Behind the camera board of a robot's head stands a plate that joins the board's spacers to the tilting mount. Design that plate; the firm needs 1,000 a year. Datum: the middle of the four spacers, y up, x to the robot's left.

- Spacers: M3 at (±18, ±24), on the front; screws from behind.
- Mount, behind: two snap tabs, each 14 tall and 1.2 thick, with their outer faces at x ±18 and centred at y -5.5. Their barbs suit a sheet about 3 thick.
- The mount also has pilot holes for 2.2 mm tapping screws at (5, 9) and (5, -22).
- Two servo plugs, each 2.5 x 7.6, sit in front at (±7.3, 17.5) and must be drawn out toward the plate.
- Leads are tied to the plate at (-6.5, -24.5) with a 2.5 x 1 mm tie.
- Pupils lift the whole car by the head: 18 N.

Since the mount's tabs expect a 3 mm sheet and all the other features are openings, the plate is laser-cut from 3 mm acrylic with no further work.

It measures 44 x 56, so each spacer hole lies 4 mm from two edges, with R4 corners round it. The tabs pass through slots 3 x 14.4. Each slot's outer edge is 0.05 beyond its tab, so the barb catches there, and the width inside lets the tab bend inward as it snaps. Two 2.5 mm holes clear the tapping screws that carry the load.

When the car is lifted, 18 N over the 48 mm between spacers gives at most 18 × 48 / 4 = 216 N mm. The slots leave 38 mm of width, so the stress is about 4 MPa, which acrylic bears easily.

A 20 x 9 window behind the servo plugs gives room to draw them. Two 3.4 holes, 10 apart, take the cable tie.

The model, in OpenSCAD:

```openscad
// Head back plate.

$fn = 96;

SIDES = [1, -1];
M3_CLEAR = 3.4;
PLATFORM_W = 36;
PAD_ZS = [22, -9];
BOSS_X = 5;
BOSS_CLEAR = 2.5;
GRIP_W = 14;
GRIP_Z = 7.5;
HEAD_W = 44;
HEAD_H = 56;
HEAD_R = 4;
HEAD_Z = 13;
BACK_T = 3;
SLOT_W = 3;
HEAD_HOLES = [for (y = [-24, 24], x = [-18, 18]) [x, y]];
HEAD_TIE_AT = [-6.5, -24.5];
SERVO_HEADERS = [for (side = SIDES) [side * 7.3, 17.5]];
TIE_PITCH = 10;

BACK_SLOTS = [for (side = SIDES) [side * (PLATFORM_W / 2 + 0.05 - SLOT_W / 2), GRIP_Z - HEAD_Z]];
SLOT_L = GRIP_W + 0.4;
SLOT_R = 0.2;
TIE_HOLES = [for (side = SIDES) HEAD_TIE_AT + [side * TIE_PITCH / 2, 0]];
BOSS_HOLES = [for (z = PAD_ZS) [BOSS_X, z - HEAD_Z]];
BACK_WINDOW = [20, 9, 1.5];  // room to draw the servos' plugs
BACK_WINDOW_AT = [0, SERVO_HEADERS[0][1]];

module rounded_rectangle(width, length, radius) {
    offset(r = radius)
        square([width - 2 * radius, length - 2 * radius], center = true);
}

module holes(d, places) {
    for (at = places)
        translate(at)
            circle(d = d);
}

linear_extrude(height = BACK_T)
    difference() {
        rounded_rectangle(HEAD_W, HEAD_H, HEAD_R);

        holes(M3_CLEAR, concat(HEAD_HOLES, TIE_HOLES));
        holes(BOSS_CLEAR, BOSS_HOLES);

        translate(BACK_WINDOW_AT)
            rounded_rectangle(BACK_WINDOW[0], BACK_WINDOW[1], BACK_WINDOW[2]);
        for (at = BACK_SLOTS)
            translate(at)
                rounded_rectangle(SLOT_W, SLOT_L, SLOT_R);
    }
```
